Each radiator of a transformer hangs on two valves by the ends of its header pipes. Design the piece that joins a header to its valve, so that the radiator can be taken off.

- Datum: the valve's flat face and bore axis.
- The valve is 150 mm square with a bore of 82 mm. Four M16 threads lie on a 160 mm circle, on the diagonals.
- A recess in the valve, 118 mm across and 4 mm deep, holds a 5 mm rubber gasket that must be squeezed flush.
- The header is steel pipe, 88.9 x 3.2 mm, square to the face.
- Loads: 0.8 kN down and 0.3 kN away from the valve; oil from full vacuum to 0.7 bar.
- A spanner must reach every bolt beside the pipe.
- Outdoors; 480 a year.

The valve already holds the gasket, so this side needs only a flat face. That allows a plain plate, cut and drilled in S235, which welds readily to the pipe.

I match the valve's 150 mm square with corners of 12 mm radius. A round flange would need about 200 mm to surround bolts on a 160 mm circle. The bolt holes are 18 mm, which gives M16 bolts 2 mm of play for the error between two welded headers.

The bore is 82 mm, in line with the valve. The pipe's own bore is 82.5 mm, so its end stands on the plate's back and is welded round the outside. From the pipe to a bolt's centre is 80 - 44.5 = 35.5 mm, room for the weld and a 24 mm hexagon.

The loads are small. The plate is 18 mm thick so that it stays flat under the weld's heat and between the bolts, where the gasket pushes back.

The part in build123d (millimetres):

```python
"""Header flange."""

from math import cos, radians, sin
from build123d import *

DN80_SQUARE = 150
DN80_PCD = 160
DN80_BORE = 82
DN80_T = 18


def polar(radius, angle):
    return radius * cos(radians(angle)), radius * sin(radians(angle))


def bolt_circle(pcd, count=4, start=45):
    return [polar(pcd / 2, start + 360 * k / count) for k in range(count)]


def drilled(diameter, points):
    return [(x, y, diameter) for x, y in points]


DN80_BOLTS = bolt_circle(DN80_PCD)


def pierce(holes):
    """Round holes (x, y, diameter) in the sketch at hand."""
    for diameter in {h[2] for h in holes}:
        with Locations(*[h[:2] for h in holes if h[2] == diameter]):
            Circle(diameter / 2, mode=Mode.SUBTRACT)


length = DN80_SQUARE
width = DN80_SQUARE
thickness = DN80_T
holes = [(0, 0, DN80_BORE), *drilled(18, DN80_BOLTS)]
corner = 12
window = None

with BuildPart() as part:
    with BuildSketch() as sketch:
        Rectangle(length, width)
        if corner:
            fillet(sketch.vertices(), corner)
        if window:
            RectangleRounded(*window, mode=Mode.SUBTRACT)
        pierce(holes)
    extrude(amount=thickness)

result = part.part
```
